- Bracket on a robot's arm where the lines to the tool are unplugged and held.
- Datum: a point on the arm's flat top, z up.
- Arm: three M6 threads at (-28, 8), (26, 12) and (0, -26).
- Two panel sockets, M20 x 1.5 with 25 mm hexagons, facing +y at x -66, y 50, heights 60 and 94. Their lock nuts are behind.
- Tool hose holder: foot centre (78, 48), two M5 screws 64 mm apart on a line 30 degrees from x. The hose pulls sideways with up to 100 N, 62 mm above the foot.
- Conduit support: foot centre (0, 71, -8), sloping down 35 degrees toward +y, two M5 screws at x ±32.
- Dust and splash water.
- 200 robots a year, one each.

Four fittings at three angles can share one sheet: laser-cut S235, bent twice, tapped in a jig and painted. Separate brackets would need more screws in the arm.

The flat middle takes the three M6 screws and the hose holder. An ear bent up by 90 degrees carries the sockets. It is 36 mm wide and has two 20.5 mm holes; their spacing of 34 leaves at least 5 mm between the hexagons. A tongue 84 mm wide is bent down by 35 degrees for the conduit support, so that the support stands square on its own face.

Thickness is 4 mm. The hose's pull makes 100 x 62 = 6,200 N mm. At the 38 mm neck beside the holder the section modulus is 38 x 4² / 6 = 101 mm³, so the stress is about 61 N/mm². Reliefs beside the ear and the tongue keep the bends from tearing into the flat.

The model, in FreeCAD:

```python
"""Socket angle."""

import math
import FreeCAD as App
import Part
from FreeCAD import Vector

CLEAR = {3: 3.4, 4: 4.5, 5: 5.5, 6: 6.6, 8: 9, 10: 11, 12: 13.5, 16: 17.5, 20: 22}
SUPPORT_SCREWS = [(0, -32), (0, 32)]
SUPPORT_THREAD = 5
ANGLE_THICK, ANGLE_FACE, ANGLE_EAR, ANGLE_SCREWS = 4, 50, 18, [(-28, 8), (26, 12), (0, -26)]
PROCESS_SOCKETS = [(-66, 60), (-66, 94)]
PROCESS_THREAD = 20
TONGUE_ROOT, TONGUE_BEND, TONGUE_HALF, TONGUE_LONG, TONGUE_SUPPORT = 52, 35, 42, 28, 18
TONGUE = (App.Placement(Vector(0, TONGUE_ROOT, -ANGLE_THICK), App.Rotation(Vector(1, 0, 0), -TONGUE_BEND))
          * App.Placement(Vector(0, 0, ANGLE_THICK), App.Rotation()))
ANGLE_SUPPORTS = [TONGUE * App.Placement(Vector(0, TONGUE_SUPPORT, ANGLE_THICK), App.Rotation(Vector(0, 0, 1), 90)),
                  App.Placement(Vector(78, 48, ANGLE_THICK), App.Rotation(Vector(0, 0, 1), 120))]
ANGLE_PLAN = [(-84, 14, 10), (-14, -36, 10), (14, -36, 10), (122, 60, 10), (110, 80, 10)]


def outline(points):
    """A face through corners (u, v) or (u, v, radius)."""
    corners = []
    for i, (u, v, *radius) in enumerate(points):
        p = Vector(u, v, 0)
        if not radius:
            corners.append([p])
            continue
        r = radius[0]
        before, after = points[i - 1], points[(i + 1) % len(points)]
        a = (Vector(before[0], before[1], 0) - p).normalize()
        b = (Vector(after[0], after[1], 0) - p).normalize()
        half = a.getAngle(b) / 2
        middle = p + (a + b).normalize() * (r / math.sin(half) - r)
        corners.append([p + a * (r / math.tan(half)), middle, p + b * (r / math.tan(half))])
    edges = []
    for i, corner in enumerate(corners):
        edges.append(Part.LineSegment(corners[i - 1][-1], corner[0]).toShape())
        if len(corner) > 1:
            edges.append(Part.Arc(*corner).toShape())
    return Part.Face(Part.Wire(edges))


def section(x0, x1, y):
    """The upright cross-section of the sheet where a bend begins."""
    return Part.Face(Part.makePolygon([Vector(x0, y, 0), Vector(x0, y, ANGLE_THICK), Vector(x1, y, ANGLE_THICK),
                                       Vector(x1, y, 0), Vector(x0, y, 0)]))


def angle_foot():
    """The flat between the socket angle's two bends."""
    x, ear_root, relief = PROCESS_SOCKETS[0][0], ANGLE_FACE - 2 * ANGLE_THICK, ANGLE_FACE - 3 * ANGLE_THICK
    foot = outline([*ANGLE_PLAN, (TONGUE_HALF + 12, TONGUE_ROOT - 2, 3), (TONGUE_HALF, TONGUE_ROOT - 2), (TONGUE_HALF, TONGUE_ROOT), (-TONGUE_HALF, TONGUE_ROOT),
                    (-TONGUE_HALF, relief, 2), (x + ANGLE_EAR, relief, 2), (x + ANGLE_EAR, ear_root), (x - ANGLE_EAR, ear_root)]).extrude(Vector(0, 0, ANGLE_THICK))
    return foot.cut([Part.makeCylinder(CLEAR[6] / 2, ANGLE_THICK, Vector(u, v, 0)) for u, v in ANGLE_SCREWS])


def angle_ear():
    """The upright for the two sockets, from the end of its bend."""
    x, top = PROCESS_SOCKETS[1][0], PROCESS_SOCKETS[1][1] + ANGLE_EAR
    ear = outline([(x + ANGLE_EAR, 2 * ANGLE_THICK), (x + ANGLE_EAR, top, 12), (x - ANGLE_EAR, top, 12),
                   (x - ANGLE_EAR, 2 * ANGLE_THICK)]).extrude(Vector(0, 0, ANGLE_THICK))
    ear = ear.cut([Part.makeCylinder((PROCESS_THREAD + 0.5) / 2, ANGLE_THICK, Vector(u, v, 0)) for u, v in PROCESS_SOCKETS])
    upright = App.Placement(Vector(0, ANGLE_FACE, 0), App.Rotation(Vector(1, 0, 0), 90))
    return ear.transformed(upright.toMatrix())


x, t, ear_root = PROCESS_SOCKETS[0][0], ANGLE_THICK, ANGLE_FACE - 2 * ANGLE_THICK
ear_bend = section(x - ANGLE_EAR, x + ANGLE_EAR, ear_root).revolve(Vector(0, ear_root, 2 * t), Vector(1, 0, 0), 90)
tongue_bend = section(-TONGUE_HALF, TONGUE_HALF, TONGUE_ROOT).revolve(Vector(0, TONGUE_ROOT, -t), Vector(-1, 0, 0), TONGUE_BEND)
tongue = Part.makeBox(2 * TONGUE_HALF, TONGUE_LONG, t, Vector(-TONGUE_HALF, 0, 0)).transformed(TONGUE.toMatrix())
angle = angle_foot().multiFuse([ear_bend, angle_ear(), tongue_bend, tongue]).removeSplitter()

# support threads
threads = [Part.makeCylinder(SUPPORT_THREAD / 2, t + 2, Vector(u, v, -t - 2)).transformed(place.toMatrix())
           for place in ANGLE_SUPPORTS for u, v in SUPPORT_SCREWS]

result = angle.cut(threads)
Part.show(result)
```
